The underside of a clinic seat shows raw plywood, staples and the cut edge of the vinyl cover. Staff wipe the chair with disinfectant every day, so that area has to be closed off with something smooth.

The seat is 560 x 470 mm with 40 mm corner radii. From its outline inwards, the lower edge is rounded over the first 11 mm, the staples lie at 17 mm, and the cover ends at 22 mm, flush with the wood.

Two cross members clamp the seat from below with four M8 screws. From the seat's centre these are 200 mm to either side, 195 mm forward and 165 mm aft. Whatever closes the underside lies between seat and members, and carries only that squeeze and the patient's weight. 600 a year.

Only a smooth skin is wanted, so this is a flat ABS sheet, 1 mm thick, glued to the board. It wipes clean, and being thin it adds little height or give between the seat and its supports.

Its outline is the seat's, drawn in by 12 mm: 536 x 446 mm with 28 mm corners. That puts its edge 1 mm inside the rounding, where the underside is already flat. It covers the staples by 5 mm and overlaps the cover by 10 mm, which also hides the cut edge.

Four 9 mm holes clear the screws. Outline and holes are routed in one go, so 600 a year needs no tool.

The part in CadQuery (millimetres):

```python
"""Seat panel."""

import cadquery as cq

M8_CLEAR = 9
FRONT_Y = -280
SEAT_W = 560
SEAT_L = 470
SEAT_Y = -85
SEAT_R = 40
BEARERS_Y = (FRONT_Y, 80)
SEAT_SCREWS = [(x, y - SEAT_Y) for y in BEARERS_Y for x in (-200, 200)]
PANEL_T, PANEL_INSET = 1, 12  # a wipe-clean sheet hides board, staples and the cover's edge

sheet = (
    cq.Workplane("XY")
    .rect(SEAT_W - 2 * PANEL_INSET, SEAT_L - 2 * PANEL_INSET)
    .extrude(-PANEL_T)
    .edges("|Z")
    .fillet(SEAT_R - PANEL_INSET)
    .pushPoints(SEAT_SCREWS)
    .hole(M8_CLEAR)
)

result = sheet
```
